- The gripping surface of a robot thumb's tip: it must hold smooth objects without marking them.
- Datum: the tip's flat front face, with distances along it from the point opposite the hinge's axis.
- The face is 14.6 mm wide near the hinge, narrows to 13 mm, and ends in a half circle at 35.5 mm.
- Below 4 mm the face is cut away at both sides, where the neighbouring segment sweeps past, so that area stays free.
- The face has a slot across its middle, 2 mm wide, cut as an arc of 6 mm radius, 4.3 mm deep and centred at 12.5 mm.
- A set screw enters the slot from one side, 2.6 mm below the face, and stops 0.8 mm from the middle plane.
- 10 N pressing in use, up to 28 N at stall, plus sideways drag from a 1 kg object.
- Dry, indoors, some grease nearby.
- 300 a year.

Grip without marking asks for rubber, and NBR also stands the grease. At this volume a simple pressing mould is enough; it parts just above the glued face.

The pad follows the face with a 0.25 mm inset, so its edge isn't the first thing to catch and peel. It begins at 5.4 mm, 1.4 mm past the cut at the sides and so clear of the moving segment. There it is about 1.9 mm thick, and it swells to 3.4 mm towards the pressing area. The front is a smooth arch without grooves.

Glue alone would carry all the sideways drag, so a key stands on the back. It is 1.9 mm thick and 4.1 mm deep, with a radius of 5.8 mm, and drops into the slot with a little room for glue. Its side lies at 0.95 mm from the middle and the set screw stops at 0.8, so the screw bites 0.15 mm into the rubber and holds the pad mechanically too.

The part in CadQuery (millimetres):

```python
"""Thumb tip pad."""

import math
import cadquery as cq

KEY_W, KEY_R, KEY_DEEP, KEY_Z = 2, 6, 4.3, 12.5  # the slot that takes the pad's key
PAD_START, PAD_INSET, TIP_PAD_T = 5.4, 0.25, 3.4
TIP_L, TIP_W, NAIL_W = 35.5, 14.6, 13


def between(rows, at):
    """A value between the given rows (place, value), on a curve that never overshoots them."""
    rates = [(b[1] - a[1]) / (b[0] - a[0]) for a, b in zip(rows, rows[1:])]
    slopes = [rates[0], *(2 * p * q / (p + q) if p * q > 0 else 0 for p, q in zip(rates, rates[1:])), rates[-1]]
    k = min(max(sum(row[0] <= at for row in rows) - 1, 0), len(rows) - 2)
    (start, a), (end, b) = rows[k], rows[k + 1]
    h = end - start
    t = (at - start) / h
    return ((1 + 2 * t) * (1 - t) ** 2 * a + t * (1 - t) ** 2 * h * slopes[k]
            + t * t * (3 - 2 * t) * b + t * t * (t - 1) * h * slopes[k + 1])


def arch(half, depth, fullness, z, spans=10):
    """Evenly spaced points of an arch that hangs from y = 0; fullness 2 is an ellipse."""
    fine, power = [], 2 / fullness
    for k in range(801):
        turn = math.pi * (1 - math.cos(math.pi * k / 800)) / 2
        x = -half * math.copysign(abs(math.cos(turn)) ** power, math.cos(turn))
        fine.append(cq.Vector(x, -depth * math.sin(turn) ** power if 0 < k < 800 else 0, z))
    run = [0]
    for a, b in zip(fine, fine[1:]):
        run.append(run[-1] + (b - a).Length)
    points = []
    for k in range(1, spans):
        far = run[-1] * k / spans
        i = sum(length <= far for length in run) - 1
        points.append(fine[i] + (fine[i + 1] - fine[i]).normalized() * (far - run[i]))
    return [cq.Vector(-half, 0, z), *points, cq.Vector(half, 0, z)]


def arch_section(points):
    """The closed section through an arch's points; it runs 1 past the arch's foot."""
    up = cq.Vector(0, -1, 0)
    step = (points[1] - points[0]).Length
    curve = cq.Edge.makeSpline(points, tangents=[up * step, up * -step], parameters=list(range(len(points))), scale=False)
    corners = [points[-1], points[-1] - up, points[0] - up, points[0]]
    return cq.Wire.assembleEdges([curve, *(cq.Edge.makeLine(a, b) for a, b in zip(corners, corners[1:]))])


def tip_form():
    """A fingertip's taper and round end, as an arch on its flat face."""
    cap = NAIL_W / 2
    cap_z = TIP_L - cap
    steps = round((cap_z - PAD_START) / 1.7)
    rows = [(PAD_START + (cap_z - PAD_START) * k / steps, 1) for k in range(steps)]
    rows += [(cap_z + (cap - PAD_INSET) * math.sin(math.radians(a)), math.cos(math.radians(a))) for a in range(0, 81, 16)]
    widths = [(-10, TIP_W / 2), (4, TIP_W / 2), (cap_z, cap), (60, cap - 0.1)]
    depths = [(PAD_START, 0.55 * TIP_PAD_T), (11, 0.92 * TIP_PAD_T), (25, TIP_PAD_T), (45, 0.9 * TIP_PAD_T)]
    sections = []
    for z, share in rows:
        half = (between(widths, z) - PAD_INSET) * share
        depth = between(depths, z) * (0.3 + 0.7 * share)
        sections.append(arch_section(arch(half, depth, 2.7, z)))
    return cq.Solid.makeLoft(sections)


# the pad lies below its flat face, y = 0
pad = cq.Workplane(obj=tip_form()).cut(
    cq.Workplane("XY").box(20, 10, 40, centered=(True, False, False)))

# the key stands on the flat face
key_r = KEY_R - 0.2
key_half = math.sqrt(key_r ** 2 - (KEY_DEEP - KEY_R) ** 2)
key = (
    cq.Workplane("YZ", origin=(0.05 - KEY_W / 2, 0, 0))
    .moveTo(0, KEY_Z - key_half)
    .threePointArc((KEY_DEEP - KEY_R + key_r, KEY_Z), (0, KEY_Z + key_half))
    .close()
    .extrude(KEY_W - 0.1)
)

result = pad.union(key)
```
